This frame carries the screws of a hand-held chain breaker and holds an anvil opposite them; measure from where the screw axis meets the anvil's face. An M16 x 2 clamp bolt, threaded from 3 to 34 mm below its head, must stop with its head on a flat 48 mm from the datum and keep at least 14 mm of thread filled when 18 mm further out, while the chain lies across the anvil with plates up to 15.3 mm deep centred on the axis, 4.7 mm neighbouring rivets 12.7 mm either side, and a pin with a 5.7 mm rivet head that must leave through the anvil. Thrust reaches 10.6 kN, one hand resists 12.8 N m about the axis, and the 50,000 made each year live in damp garages, hang on 10 mm pegs and may be 140 mm long and 25 mm thick.

The thrust spreads the jaw, so the frame is forged in 42CrMo4, hardened and tempered, then zinc plated and baked. Its floor lies 13 mm from the axis, clear of the plates and the bolt.

The bridge is 7.5 mm deep and 15 mm thick. Alone it would see over 1,300 MPa, so the handle flares to the full 64 mm width behind it. The handle ends 108.5 mm from the axis, which gives the hand its lever, and its 12.5 mm slot takes the peg.

The anvil is 19 mm thick and fits between the neighbouring rivets with about 0.8 mm a side. Its 6.5 mm hole passes the rivet. The threaded leg is 21 mm thick, which leaves 2.5 mm outside the M16 thread, and 16 mm long.

One flat parting through the axis and 5 degrees of draft suit the dies. Only the anvil face and the bolt's seat are machined flat, from pads with 1.5 mm of stock.

The part in CadQuery (millimetres):

```python
"""Frame. The origin is on the screw axis, midway between the jaw's faces: the brief's datum is at x = -16.
X runs from the anvil to the bolt's head, and Y towards the handle."""

from math import copysign, cos, radians, sin, sqrt, tan
import cadquery as cq

HALF_WIDTH = 32
ANVIL_X, LEG_X = -16, 16  # the jaw's two faces
FLOOR_Y, BACK_Y = 13, 20.5  # the bridge; the floor clears the 15.3 plates of 530 chain
END_Y, END_D = 108.5, 23.5  # the handle's round end
SIDE_ANGLE, SIDE_LENGTH, FLARE_R = 3, 33, 45
SLOT_Y, SLOT_LENGTH, SLOT_WIDTH = 93.5, 21, 12.5
PANEL_FROM, PANEL_TO, RIM = 22, 78.5, 3.6  # at the panel's floor
LEG_Z, TIP_Z, BRIDGE_Z, HANDLE_Z, WEB_Z = 10.5, 4.5, 7.5, 3.5, 1.25  # half thicknesses; the underside mirrors the top
ANVIL_Z = 9.5  # half thickness: the anvil fits between the next two pin heads of 12.7 pitch chain
ANVIL_FACETS = (-9, -4, 9.5, 12.5)  # y of the tip, of both ends of the flat, and of the ramp's foot
LEG_FACETS = (-12, -5.5, 8, 11)
DRAFT, PANEL_DRAFT = 5, 20  # degrees
JAW_R, CORNER_R, PANEL_R = 5, 2.2, 1.5  # corners of the outline and of the panel
FACET_R, EDGE_R, PANEL_EDGE_R = 1.5, 1, 1  # blends
PAD_STOCK, PAD_ROOT = 1.5, 2.5  # forged pads, faced flat for the link plate and for the hexagon
ANVIL_PAD_Y, LEG_PAD_Y = 3, 7.5  # their half lengths
ANVIL_HOLE, ANVIL_MOUTH = 6.5, 7.5  # passes the riveted 5.34 pin of heavy 530 chain
LEG_MOUTH = 16.5  # chamfer of the M16 thread
FACED_Y = FLOOR_Y - JAW_R  # the anvil's flat ends where the jaw's corner begins
BOLT_D = 16

# Outward normal of the handle's right side, and the centres of the round end and of the right flare
SIDE = cq.Vector(cos(radians(SIDE_ANGLE)), -sin(radians(SIDE_ANGLE)))
END = cq.Vector(0, END_Y - END_D / 2)
FLARE = END + SIDE * (END_D / 2 + FLARE_R) + cq.Vector(SIDE.y, -SIDE.x) * SIDE_LENGTH


# An outline is a counterclockwise list of arcs, joined by tangent lines. Each arc has
# its centre, its radius (negative where hollow) and the outward normals at its two ends.


def mirrored(arcs):
    """The same arcs on the other side of the Y axis."""

    def flip(v):
        return cq.Vector(-v.x, v.y)

    return [(flip(centre), radius, flip(last), flip(first)) for centre, radius, first, last in reversed(arcs)]


def draw(arcs, inset=0):
    """Closed wire of an outline, moved inwards by inset."""
    centre, radius, _, last = arcs[-1]
    point = centre + last * (radius - inset)
    path = cq.Workplane("XY").moveTo(point.x, point.y)
    for centre, radius, first, last in arcs:
        start = centre + first * (radius - inset)
        if (start - point).Length > 1e-6:
            path = path.lineTo(start.x, start.y)
        point = centre + last * (radius - inset)
        path = path.tangentArcPoint(point, relative=False)
    return path.close().val()


def drafted(arcs, height, angle):
    """Solid on an outline, its walls leaning inwards by angle."""
    upper = draw(arcs, height * tan(radians(angle))).translate(cq.Vector(0, 0, height))
    return cq.Workplane(obj=cq.Solid.makeLoft([draw(arcs), upper], True))


def frame_outline():
    """At the parting: the handle's round end, sides that draw in, flares out to the bridge, and the jaw."""
    anvil_tip, leg_tip = ANVIL_FACETS[0], LEG_FACETS[0]
    anvil_pad, leg_pad = ANVIL_X + PAD_STOCK, HALF_WIDTH + PAD_STOCK
    points = [cq.Vector(x, y) for x, y in (
        (-HALF_WIDTH, BACK_Y), (-HALF_WIDTH, anvil_tip), (ANVIL_X, anvil_tip), (anvil_pad, -ANVIL_PAD_Y),
        (anvil_pad, ANVIL_PAD_Y), (ANVIL_X - PAD_ROOT, FLOOR_Y), (LEG_X, FLOOR_Y), (LEG_X, leg_tip), (HALF_WIDTH, leg_tip),
        (leg_pad, -LEG_PAD_Y), (leg_pad, LEG_PAD_Y), (HALF_WIDTH, FLOOR_Y), (HALF_WIDTH, BACK_Y))]
    jaw = []
    for before, corner, after in zip(points, points[1:], points[2:]):
        u, v = (corner - before).normalized(), (after - corner).normalized()
        turn = u.cross(v).z
        radius = copysign(CORNER_R if corner.y < anvil_tip + 0.01 else JAW_R, turn)
        jaw.append((corner + (v - u) * (radius / turn), radius, cq.Vector(u.y, -u.x), cq.Vector(v.y, -v.x)))

    shoulder_x = HALF_WIDTH - CORNER_R
    shoulder = cq.Vector(shoulder_x, FLARE.y - sqrt((FLARE_R + CORNER_R) ** 2 - (FLARE.x - shoulder_x) ** 2))
    normal = (FLARE - shoulder).normalized()
    right = [(shoulder, CORNER_R, cq.Vector(1, 0), normal), (FLARE, -FLARE_R, normal, SIDE)]
    end = (END, END_D / 2, SIDE, cq.Vector(-SIDE.x, SIDE.y))
    return jaw + right + [end] + mirrored(right)


def panel_outline():
    """At the panel's floor: inside the rim, between two straight ends."""
    low_y, high_y = PANEL_FROM + PANEL_R, PANEL_TO - PANEL_R
    inset = RIM + PANEL_R
    low = cq.Vector(FLARE.x - sqrt((FLARE_R + inset) ** 2 - (FLARE.y - low_y) ** 2), low_y)
    high = cq.Vector((END_D / 2 - inset - (high_y - END.y) * SIDE.y) / SIDE.x, high_y)
    normal = (FLARE - low).normalized()
    right = [(low, PANEL_R, cq.Vector(0, -1), normal), (FLARE, -FLARE_R - RIM, normal, SIDE),
             (high, PANEL_R, SIDE, cq.Vector(0, 1))]
    return right + mirrored(right)


def make_forging():
    """The frame as forged, with its flash trimmed and the wad punched out of its slot."""
    top = LEG_Z + 1
    forging = drafted(frame_outline(), top, DRAFT)

    # Facets of each leg, top of the bridge, and the step down to the handle
    lean = (BRIDGE_Z - HANDLE_Z) * tan(radians(DRAFT))
    for side, z, (tip, front, rear, foot) in ((-1, ANVIL_Z, ANVIL_FACETS), (1, LEG_Z, LEG_FACETS)):
        points = [(tip, TIP_Z), (front, z), (rear, z), (foot, BRIDGE_Z), (BACK_Y - lean, BRIDGE_Z),
                  (BACK_Y, HANDLE_Z), (END_Y, HANDLE_Z), (END_Y, top), (tip, top), (tip, TIP_Z)]
        relief = (
            cq.Sketch()
            .polygon(points)
            .vertices(cq.selectors.BoxSelector((front - 1, 0, -1), (BACK_Y + 1, top, 1)))
            .fillet(FACET_R)
            .reset()
        )
        forging = forging.cut(cq.Workplane("YZ").placeSketch(relief).extrude(side * (HALF_WIDTH + PAD_STOCK)))

    # Hanging slot
    slot = cq.Workplane("XY", origin=(0, SLOT_Y, 0)).slot2D(SLOT_LENGTH, SLOT_WIDTH, 90).extrude(top, taper=-DRAFT)
    forging = forging.cut(slot)

    # Round all edges between the drafted walls and the top
    walls = forging.faces().filter(lambda f: f.BoundingBox().zmin < 0.01)
    forging = walls.edges().filter(lambda e: e.BoundingBox().zmin > 0.01).fillet(EDGE_R)

    # Sunk panel
    pocket = drafted(panel_outline(), HANDLE_Z, -PANEL_DRAFT).translate((0, 0, WEB_Z))
    forging = forging.cut(pocket)
    sunk = forging.faces().filter(lambda f: abs(f.BoundingBox().zmin - WEB_Z) < 0.1)
    forging = sunk.edges().filter(lambda e: e.BoundingBox().zlen < PANEL_EDGE_R).fillet(PANEL_EDGE_R)

    return forging.mirror("XY", union=True)


frame = make_forging()
# Facing takes most of the blend off the edges of both pads
# Anvil face, and the chamfered hole by which the chain pin leaves
frame = frame.cut(
    cq.Workplane("YZ", origin=(ANVIL_X, FACED_Y - HALF_WIDTH / 2, 0))
    .rect(HALF_WIDTH, HALF_WIDTH)
    .extrude(2 * PAD_STOCK)
)
frame = frame.copyWorkplane(cq.Workplane("YZ", origin=(ANVIL_X, 0, 0))).cskHole(ANVIL_HOLE, ANVIL_MOUTH, 90)
# Seat of the hexagon, and the M16 thread through the leg
frame = frame.cut(
    cq.Workplane("YZ", origin=(HALF_WIDTH, 0, 0))
    .rect(HALF_WIDTH, HALF_WIDTH)
    .extrude(2 * PAD_STOCK)
)
frame = frame.copyWorkplane(cq.Workplane("YZ", origin=(HALF_WIDTH, 0, 0))).cskHole(
    BOLT_D, LEG_MOUTH, 90, depth=HALF_WIDTH  # ends inside the open jaw
)

result = frame
```
